Design the bearing seat for a delivery robot's swinging rear arm. One piece should serve both sides; 40 a year, in rain and dirt.

Datum: the pivot axis, x forward; y runs outward from the robot's middle plane.

- Pivot: two 40 × 62 × 12 mm bearings at y 146 and 174 (inner faces), and a 62 × 8 mm seal at y 190.
- Frame: a 3 mm sheet wall with its inner face at y 157 and a 70.2 mm hole. M6 nuts at x ±44, height ±22, and at x 111, height ±21.
- A cross-shaft block stands on this piece at y 149, located by 8 mm bolts at the x 111 points.
- Arm stops: two 8 mm pins at radius 38 mm, 30° above horizontal fore and aft, reaching in to y 120. Each takes 1.05 kN at y 132.
- Room: y 142 to 199, where the heads of the arm's screws sweep past.
- Loads: 331 N at the wheel, x −240, y 295; gear force 1.6 kN at y 132. Stop forces must stay out of the sheet.

Everything that positions the gears belongs on one rigid piece, so I mill it from a 6061-T6 block, with bearing seats, spigot and fitted-bolt holes in one set-up.

A 70 mm spigot passes through the wall and leaves 4 mm round the bearings, 2.5 mm at the circlip groove. The 8 mm flange lies inside the wall and runs forward as a tongue to x 121, under the cross-shaft block. Gear forces so close mostly through solid metal, and only the wheel's load and its moment go on into the sheet, with what the cross shaft carries to the other side: 27 N·m of torque, 1.6 kN × 19.5 mm = 31 N·m of bending, as its pinions overhang its bearings, and 0.26 kN, the far bearing's share of the 1.6 kN on the motor-driven gear.

The stop pins press into ears on the inner end. Their blind holes are 13 mm deep and stop 1 mm short of the flange's outer face. Each pin bends with 1,053 N × 11 mm = 11.6 N·m, about 230 MPa, so it must be hardened. The ears are cut back round the flange screws' heads.

The piece is turned over for the other side, so it has four ears and uses the upper two. Anodising keeps off the wet; the fits are masked.

CAD program (build123d, mm):

```python
"""Rocker seat. Carries the pivot's bearings, the cross block and the stop pins, so the stops' forces stay out of the sheet frame. X is forward, Y is the height, and Z is the brief's y, from the robot's middle plane."""

import math
from build123d import *

FRAME_T = 3
FRAME_Y = 160
WALL_Y = FRAME_Y - FRAME_T
CLEAR = {3: 3.4, 4: 4.5, 5: 5.5, 6: 6.6}
LEAD = 0.5  # lead-in chamfer
B6908 = (40, 62, 12)
CLIPS = {15: (14.3, 1, 1.1), 17: (16.2, 1, 1.1), 40: (37.5, 1.75, 1.85), 35: (37, 1.5, 1.6), 47: (49.5, 1.75, 1.85), 62: (65, 2, 2.15)}  # DIN 471 and 472: groove, ring, slot
SEAT_PRESS = 0.006
DOWEL_PRESS = 0.02
SEAT_Y, SEAT_D, SEAT_FLANGE, SEAT_FLANGE_Y, SEAT_SCREWS, SEAT_WINDOW = (143, 198), 70, (106, 72), 149, (88, 44), 32
PIVOT_BEARINGS = (146, 174)
PIVOT_SHOULDER = PIVOT_BEARINGS[1] + B6908[2]
SECOND_STAGE = (2, 18, 54)
CROSS_X = SECOND_STAGE[0] * (SECOND_STAGE[1] + SECOND_STAGE[2]) / 2
BLOCK_HALF = 30
BLOCK_LEG = (28, 49)
FITTED_BOLT = (8, 50)
BLOCK_BOLTS = [(39, 21), (39, -21)]
STOP_R = 38
STOP_SPREAD = 60
STOP_PIN = 8
STOP_HOLE_DEPTH = 13
STOP_EAR, STOP_EAR_ROOT, SEAT_HEAD_ROOM = 17, 4.2, 12.4


def polar(radius, degrees):
    return radius * math.cos(math.radians(degrees)), radius * math.sin(math.radians(degrees))


def rounded(corners):
    """A sketch through corners (u, v) or (u, v, radius)."""
    turn = sum(a[0] * b[1] - b[0] * a[1] for a, b in zip(corners, corners[1:] + corners[:1]))
    with BuildSketch() as sketch:
        Polygon(*[c[:2] for c in (corners if turn > 0 else corners[::-1])], align=None)
        for u, v, radius in (c for c in corners if len(c) > 2 and c[2]):
            fillet(sketch.vertices().sort_by_distance((u, v, 0))[0], radius)
    return sketch.sketch


def circles(points, d):
    with BuildSketch() as sketch:
        with Locations(*points):
            Circle(d / 2)
    return sketch.sketch


def steps(start, *lands, lead=(0, 0)):
    """Points (r, z) of a stepped shaft or bore from lands (diameter, up to z); lead chamfers its ends, negative in a bore."""
    points = []
    for d, end in lands:
        points += [(d / 2, start), (d / 2, end)]
        start = end
    (r0, z0), (r1, z1) = points[0], points[-1]
    first = [(r0 - lead[0], z0), (r0, z0 + abs(lead[0]))] if lead[0] else [points[0]]
    last = [(r1, z1 - abs(lead[1])), (r1 - lead[1], z1)] if lead[1] else [points[-1]]
    return first + points[1:-1] + last


def ring(bore, d, z0, z1, lead=0.0):
    """Outside and bore of a plain ring."""
    return steps(z0, (d, z1), lead=(lead, lead)), steps(z0, (bore, z1), lead=(-lead, -lead))


def turned(section):
    """A body about Z from its outside and its bore (or none), both as points (r, z) with z rising."""
    outside, bore = section
    with BuildPart() as part:
        with BuildSketch(Plane.XZ):
            Polygon(*outside, *(bore or [(0, outside[0][1]), (0, outside[-1][1])])[::-1], align=None)
        revolve(axis=Axis.Z)
    return part.part


SEAT_HOLES = [(u * SEAT_SCREWS[0] / 2, v * SEAT_SCREWS[1] / 2) for u in (1, -1) for v in (1, -1)]
SEAT_BOLTS = [(CROSS_X + u, v) for u, v in BLOCK_BOLTS]
STOP_HOLES = [polar(STOP_R, 90 + s * STOP_SPREAD) for s in (1, -1)]
SEAT_STOPS = [(u, s * v) for u, v in STOP_HOLES for s in (1, -1)]  # a seat is turned over for the other side, and its upper pair is used


def groove(d, start, way=1):
    """A circlip's groove as (diameter, from, to); the ring bears on the face at start."""
    return (CLIPS[d][0], *sorted((start, start + way * CLIPS[d][2])))


def groove_room(d, cut):
    return turned(ring(*sorted((cut[0], d + math.copysign(1, d - cut[0]))), *cut[1:]))


def seat_bore():
    return steps(SEAT_Y[0], (B6908[1] - 5, PIVOT_BEARINGS[0]), (B6908[1] - SEAT_PRESS, SEAT_Y[1]), lead=(0, -LEAD))


def seat_outline():
    """The flange, with a tongue that reaches forward under the cross block's leg."""
    (x, y), tip = (v / 2 for v in SEAT_FLANGE), CROSS_X + BLOCK_LEG[1]
    half = [(-x, y, 9), (x, y, 20), (tip, BLOCK_HALF, 6)]
    return rounded([*half, *[(u, -v, radius) for u, v, radius in half[::-1]]])


def seat_ears():
    """The seat's inner end, with ears for the stop pins; they clear the heads of the flange's screws."""
    with BuildSketch() as sketch:
        Circle(SEAT_D / 2)
        add(circles(SEAT_STOPS, STOP_EAR))
        fillet(corners_on(sketch, SEAT_D), STOP_EAR_ROOT)
        add(circles(SEAT_HOLES, SEAT_HEAD_ROOM), mode=Mode.SUBTRACT)
    return sketch.sketch


def corners_on(sketch, d):
    """The corners of a sketch that lie on a circle about its origin, off its X axis."""
    return [v for v in sketch.vertices() if abs(math.hypot(v.X, v.Y) - d / 2) < 0.01 and abs(v.Y) > 0.01]


inner_end = Plane.XY.offset(SEAT_Y[0])
with BuildPart() as part:
    with BuildSketch(Plane.XY.offset(SEAT_FLANGE_Y)):
        add(seat_outline())
        add(circles(SEAT_HOLES, CLEAR[6]) + circles(SEAT_BOLTS, FITTED_BOLT[0]) + circles([(CROSS_X, 0)], SEAT_WINDOW), mode=Mode.SUBTRACT)
    extrude(amount=WALL_Y - SEAT_FLANGE_Y)
    add(turned((steps(SEAT_Y[0], (SEAT_D, SEAT_Y[1]), lead=(0, LEAD)), None)))
    extrude(inner_end * seat_ears(), amount=SEAT_FLANGE_Y - SEAT_Y[0])
    extrude(inner_end * circles(SEAT_STOPS, STOP_PIN - DOWEL_PRESS), amount=STOP_HOLE_DEPTH, mode=Mode.SUBTRACT)
    add(turned((seat_bore(), None)), mode=Mode.SUBTRACT)
    add(groove_room(62, groove(62, PIVOT_SHOULDER)), mode=Mode.SUBTRACT)

result = part.part
```
